Design the turntable that carries the tool under a camera. It swings 90° clockwise and takes a 5 kg holder and 20 N m of turning. Grit must stay out of the drum below.

Datum: the hub's top face and the swivel axis; x right, y rear.
- Hub: 50 mm spigot, 3 high, six M6 on a 90 circle from 30°.
- Drum: 288 outside, top 1 below datum.
- Riser on top: M6 at (70, 32) and (120, -28), 5 mm dowels at (70, -28) and (94, 36).
- Lamp post: M6 from below at (118, 62). Lamp leads come up at (10, 0).
- A 6 mm stop pin hangs at radius 112, -8°. Two adjustable stops below, at -2° and -104°, must be reachable from above.
- A sprung 5 mm ball presses up at radius 137.5, at 120°. It should hold the platter against its stop at both ends.

A ring light passes 13 above datum. 25 needed yearly.

With 13 mm under the ring light, a 10 mm plate leaves 3 mm of air. It is turned from 6061, with underside and hub recess in one chucking so that it runs true, then drilled and anodised.

The outside is 296. A lip 3 wide hangs 4 mm down around the 288 drum with 1 mm of gap, so grit has to climb to get in. The hub's recess is 3.5 deep for the 3 mm spigot, and the plate therefore seats on the hub's face.

Two 16 mm holes at ±60° on the stops' radius each pass over one stop during the swing, for adjusting it. At all other times a rubber blanking plug closes each hole, or grit would fall straight into the drum. The plug's head stands 0.6 mm above the plate, which leaves 2.4 mm under the ring light.

For the ball there are two cone seats, 10 wide with 20° ramps, cut by a drill's point. Each lies 2 mm past its end of the swing. The ball never reaches the bottom, so it keeps pushing the platter onto the stop, even after the stop has been trimmed.

The riser's threads and dowel holes go right through, and its dowels are pressed in here.

The model, in build123d:

```python
"""Platter."""

import math
from build123d import *

DRUM_D = 288
PLATTER_D = 296
DRUM_PCD = 275
HUB_SPIGOT = 50
HUB_PCD = 90
SPIGOT_H = 3
PLATTER_T, PLATTER_LIP, PLATTER_WIRE = 10, 4, 10
SWING = 90
STOP_R = 112
STOP_PIN_ANGLE = -8
STOP_PIN_D = 6
ACCESS_D, ACCESS_ANGLES = 16, (60, -60)  # each hole in the platter passes over one stop
DETENT_ANGLE = 120
DETENT_SEAT = 10
DETENT_RAMP = 20
DETENT_PAST = 2
DETENT_DEPTH, DETENT_LEAD = DETENT_SEAT / 2 * math.tan(math.radians(DETENT_RAMP)), math.degrees(2 * DETENT_PAST / DRUM_PCD)
ROTATOR_X = 8
RISER_SCREWS, RISER_DOWELS = [(62, 32), (112, -28)], [(62, -28), (86, 36)]
WIRE_WAY = (10, 7)
POST_AT = (110, 62)
CLEAR = {3: 3.4, 4: 4.5, 5: 5.5, 6: 6.6, 8: 9}
COUNTERBORE = {3: 6, 4: 8, 5: 10, 6: 11}
LEAD_IN = 0.5
PRESS = 0.02  # undersize of the reamer for a pressed dowel
UP = (0, 0, 1)
DOWN = (0, 0, -1)
STANDING = (Align.CENTER, Align.CENTER, Align.MIN)


def polar(r, angle, z=0):
    return (r * math.cos(math.radians(angle)), r * math.sin(math.radians(angle)), z)


def bolt_circle(pcd, z, start=0, count=6):
    return [polar(pcd / 2, start + 360 * k / count, z) for k in range(count)]


def seats(points, way=UP, frame=Location()):
    """A place at each point, with its z along way."""
    return [frame * Plane(origin=p, z_dir=way).location for p in points]


def boss(d, length, way=UP, points=((0, 0, 0),), mode=Mode.ADD):
    with Locations(*seats(points, way)):
        Cylinder(d / 2, length, align=STANDING, mode=mode)


def turned(*steps, mode=Mode.ADD):
    """Revolves a closed outline of (diameter, z) about Z."""
    with BuildSketch(Plane.XZ) as half:
        Polygon(*[(d / 2, z) for d, z in steps], align=None)
    revolve(half.sketch, Axis.Z, mode=mode)


def drill(d, depth, way=UP, points=((0, 0, 0),)):
    boss(d, depth, way, points, Mode.SUBTRACT)


def counterbore(m, sink, depth, way, points):
    drill(CLEAR[m], depth, way, points)
    drill(COUNTERBORE[m], sink, way, points)


DETENT_SEATS = [polar(DRUM_PCD / 2, DETENT_ANGLE + a) for a in (-DETENT_LEAD, SWING + DETENT_LEAD)]


def on_platter(points, z):
    return [(ROTATOR_X + x, y, z) for x, y in points]


recess = SPIGOT_H + LEAD_IN
with BuildPart() as platter:
    turned((0, recess), (HUB_SPIGOT, recess), (HUB_SPIGOT, LEAD_IN), (HUB_SPIGOT + 1, 0), (DRUM_D + 2, 0), (DRUM_D + 2, -PLATTER_LIP),
           (PLATTER_D, -PLATTER_LIP), (PLATTER_D, PLATTER_T - 1), (PLATTER_D - 2, PLATTER_T), (0, PLATTER_T))
    counterbore(6, 6.5, PLATTER_T, DOWN, bolt_circle(HUB_PCD, PLATTER_T, 30))
    drill(6, PLATTER_T, UP, on_platter(RISER_SCREWS, 0))  # M6
    drill(5 - PRESS, PLATTER_T, UP, on_platter(RISER_DOWELS, 0))  # reamed
    drill(STOP_PIN_D - PRESS, PLATTER_T, UP, [polar(STOP_R, STOP_PIN_ANGLE)])  # reamed
    drill(ACCESS_D, PLATTER_T, UP, [polar(STOP_R, a) for a in ACCESS_ANGLES])
    drill(WIRE_WAY[0], PLATTER_T, UP, [(PLATTER_WIRE, 0, 0)])
    counterbore(6, 6.5, PLATTER_T, UP, on_platter([POST_AT], 0))
    with Locations(*DETENT_SEATS):
        Cone(DETENT_SEAT / 2, 0, DETENT_DEPTH, align=STANDING, mode=Mode.SUBTRACT)

result = platter.part
```
